This part fixes a 6.4 kg ceiling fan to the ceiling and carries its mains connections. Datum: the ceiling's face at the fan's axis, z down, x towards the supply cord.

- Two M6 anchors in the ceiling, on the y axis, about 104 mm apart; drilled holes may be several millimetres out.
- A canopy of 163 mm bore closes over the part. Four M4 screws enter radially through it at z = 17 mm, at 50°, 140°, 230° and 320°.
- The 6.5 mm cord arrives along x at z = 16 mm. A cable may come from a ceiling outlet on the axis instead.
- Cord clamp: M3 studs at (50, ±9). Terminal block: M3 studs at (-34, ±5.5). Earth: M4 stud at (-28, 30).
- A safety hook with an 18 mm collar sits on the ceiling at radius 56 mm, 44°, and must stay independent of this part.
- Load: 260 N downwards through the four screws, without yielding.
- Dry rooms; 50,000 a year.

The screws come in from the side, so the part needs a rim as well as a floor. A shallow cup drawn from 2 mm DC01 gives both in one piece; zinc plating protects it and still conducts at the earth stud.

It is 161 mm across, 1 mm clear of the canopy all round. The rim is 25 mm high, which leaves 5 mm of metal below the screws' holes. Two millimetres of sheet hold fewer than three M4 threads, so those holes are 6 mm, for rivet nuts. The outer corner radius is 6 mm, three thicknesses, for the draw.

The anchor slots are 22 x 7 mm, so each anchor can sit 8 mm either way. A 36 mm wide notch through rim and floor admits the cord, and a 30 mm centre hole the outlet cable. The hook's hole is 22 mm, 2 mm clear of its collar, so the hook bears on the ceiling alone. I estimate 90 MPa at 260 N, to be tested.

CAD program (CadQuery, mm):

```python
"""Ceiling plate."""

from math import cos, radians, sin
import cadquery as cq

CEILING_GAP = 3
SCREW_DROP = 14
CORD_ANGLE = 50
PLATE_D, PLATE_H, PLATE_T, PLATE_R = 161, 25, 2, 6
RIVET_NUT_D = 6
ANCHOR_Y, ANCHOR_SLOT = 52, (22, 7)  # slots for two M6 anchors
NOTCH_X, NOTCH, NOTCH_R, PLATE_EARTH = 78, (16, 36), 3, (-28, 30)
OUTLET_D = 30  # lets a cable in from an outlet in the ceiling
CLAMP_X = 50
CLAMP_PITCH = 18
BLOCK_X = -34
WAY_PITCH = 11
HOOK_AT = 56
HOOK_ANGLE = 6
HOOK_HOLE = 22


def polar(r, angle, *z):
    return (r * cos(radians(angle)), r * sin(radians(angle)), *z)


def around(count, start=0):
    return [start + k * 360 / count for k in range(count)]


CLAMP_BOLTS = [(CLAMP_X, y * CLAMP_PITCH / 2) for y in (1, -1)]
BLOCK_BOLTS = [(BLOCK_X, y * WAY_PITCH / 2) for y in (1, -1)]
PLATE_HOLES = [(CLAMP_BOLTS + BLOCK_BOLTS, 3), ([PLATE_EARTH], 4), ([(0, 0)], OUTLET_D), ([polar(HOOK_AT, CORD_ANGLE - HOOK_ANGLE)], HOOK_HOLE)]


def drilled(part, holes):
    """The part with through holes along z, given as (places, diameter)."""
    for places, d in holes:
        part = part.pushPoints(places).circle(d / 2).cutThruAll()
    return part


def drawn(d, height, thickness, radius):
    """A deep-drawn shell, open toward +z, from its outer size."""
    return (
        cq.Workplane("XY")
        .circle(d / 2)
        .extrude(height)
        .faces("<Z")
        .edges()
        .fillet(radius)
        .faces(">Z")
        .shell(-thickness)
    )


# lets the cord in
notch = (
    cq.Workplane("XY")
    .box(*NOTCH, PLATE_H, centered=(True, True, False))
    .edges("|Z")
    .fillet(NOTCH_R)
    .translate((NOTCH_X, 0, 0))
)

plate = (
    drawn(PLATE_D, PLATE_H, PLATE_T, PLATE_R)
    .pushPoints([(0, ANCHOR_Y), (0, -ANCHOR_Y)])
    .slot2D(*ANCHOR_SLOT, 90)
    .cutThruAll()
    .cut(notch)
)
for angle in around(4, CORD_ANGLE):
    side = cq.Plane(origin=polar(PLATE_D / 2, angle, CEILING_GAP + SCREW_DROP), normal=polar(1, angle, 0))
    plate = plate.cut(cq.Workplane(side).circle(RIVET_NUT_D / 2).extrude(-2 * PLATE_T))

result = drilled(plate, PLATE_HOLES)
```
